- Stiffens a short wire-rope link between the drive and one finger of a prosthetic hand.
- Rope: stainless, 1.5 mm, already cut. It takes all the pull.
- Rod ends: one swaged on each end, with 3 mm shanks. Ball centres are 39.3 mm apart, and each shank ends 11.5 mm from its ball.
- The link runs into a slot 6.6 mm wide in the finger.
- It must push the finger open against the glove with 25 N, yet bow aside when the finger is knocked, and spring straight again.
- Greased surroundings, body warmth.
- 600 a year, two in each hand.

A bare rope can't push, and a rigid bar can't yield. A jacket of hard TPU, 64 Shore D, does both: it buckles at a set load and recovers.

It fills the 16.3 mm of rope between the shanks. With stiff ends, such a link bows at about 5.5EI / (16.3 × 39.3). For 5 mm outside, I is 30 mm⁴, and with E near 120 MPa at body warmth that gives 31 N. This would be above the 25 N needed and low enough to protect the finger; the real value is to be tested. At 4 mm outside, I drops to 12 mm⁴ and the link would bow at about 13 N.

Both sums take jacket and shanks to bend as one piece. A jacket that only butts against the 3 mm faces of the shanks doesn't do that. TPU under such a face yields by about 1 radian per 700 N·mm, which brings the 31 N down to roughly 21 N, 4 N short, the rope's own small stiffness aside. So the jacket runs on 3 mm over each shank, 22.3 mm in all, and is moulded on after the rod ends are swaged. It stops 4.2 mm short of the 8.6 mm eyes, which leaves the mould bare shank to close on.

TPU doesn't bond to smooth steel by itself, so the shanks are roughened and primed first. The 1 mm wall round them still gives a little, as if the 16.3 mm that bends were about 1 mm longer at each end. With 18.3 mm in the sum, the link bows at about 28 N, 3 N above the need.

Where the link runs straight into the finger's slot, 5 mm also leaves 0.8 mm on each side.

The jacket is moulded straight over the rope, so it grips the strands and needs no glue there. Its outside is plain and round, which keeps the mould simple.

CAD program (CadQuery, mm):

```python
"""Finger link jacket."""

import math
import cadquery as cq


def sin(degrees):
    return math.sin(math.radians(degrees))


def cos(degrees):
    return math.cos(math.radians(degrees))


def polar(r, degrees, about=(0, 0)):
    return (about[0] + r * cos(degrees), about[1] + r * sin(degrees))


SLIDE = 0.1
DRIVE_AT = (42, 3)
PIVOT_Z = -1.5
THROW = 6
FINGER_THROW_ANGLE = -40
CAM_FACE = -14.5
ROCKER_THICK = 3
ROCKER_PINS = [(5, 8), (5, -8)]
ROCKER_FACE = CAM_FACE - SLIDE - ROCKER_THICK
BALL_WIDTH = 4.6
SHANK = 3
SHANK_END = 11.5
ROPE = 1.5
JACKET = 5  # 64 Shore D: meant to let each finger link push with 28 N before it bows
JACKET_LAP = 3  # over the end of each shank, roughened and primed, so that jacket and shanks bend as one piece
KNUCKLES = {"little": (76.3, -32.5, 0), "ring": (84, -13.5, 0), "middle": (84, 7, 0), "index": (83, 28, 6)}  # x, y, skew
FINGER_LEVER, FINGER_LEVER_LEAD, LINK_SKEW = 16, 8, {"index": 20, "middle": 18}
DRIVE = cq.Location((*DRIVE_AT, 0))
LINK_PIN_AT = polar(FINGER_LEVER, FINGER_LEVER_LEAD - 90)


def knuckle(name):
    x, y, skew = KNUCKLES[name]
    return cq.Location((x, y, PIVOT_Z), (0, 0, 1), skew)


def link_pin(name):
    return knuckle(name) * cq.Location((LINK_PIN_AT[0], 0, LINK_PIN_AT[1]), (0, 0, 1), LINK_SKEW[name])


def rocker_place(tilt):
    return DRIVE * cq.Location((*polar(THROW, FINGER_THROW_ANGLE), ROCKER_FACE), (0, 0, 1), tilt)


def position(place):
    return cq.Vector(*place.toTuple()[0])


def finger_links(tilt):
    return {
        name: (position(rocker_place(tilt) * cq.Location((*pin, -BALL_WIDTH / 2))), position(link_pin(name)))
        for name, pin in zip(("index", "middle"), ROCKER_PINS)
    }


ROCKER_TILT = 0  # the rocker settles where two equal links reach both fingers
for _ in range(12):
    ROCKER_TILT += 3.5 * sum(way * (b - a).Length for way, (a, b) in zip((-1, 1), finger_links(ROCKER_TILT).values()))
LINKS = finger_links(ROCKER_TILT)
LINK_LENGTH = {name: (b - a).Length for name, (a, b) in LINKS.items()}
FINGER_JACKET = LINK_LENGTH["index"] - 2 * SHANK_END


result = (
    cq.Workplane("XY", origin=(0, 0, -JACKET_LAP))
    .circle(JACKET / 2)
    .circle(ROPE / 2)
    .extrude(FINGER_JACKET + 2 * JACKET_LAP)
    .faces("<Z")
    .workplane()
    .hole(SHANK, JACKET_LAP)
    .faces(">Z")
    .workplane()
    .hole(SHANK, JACKET_LAP)
)
```
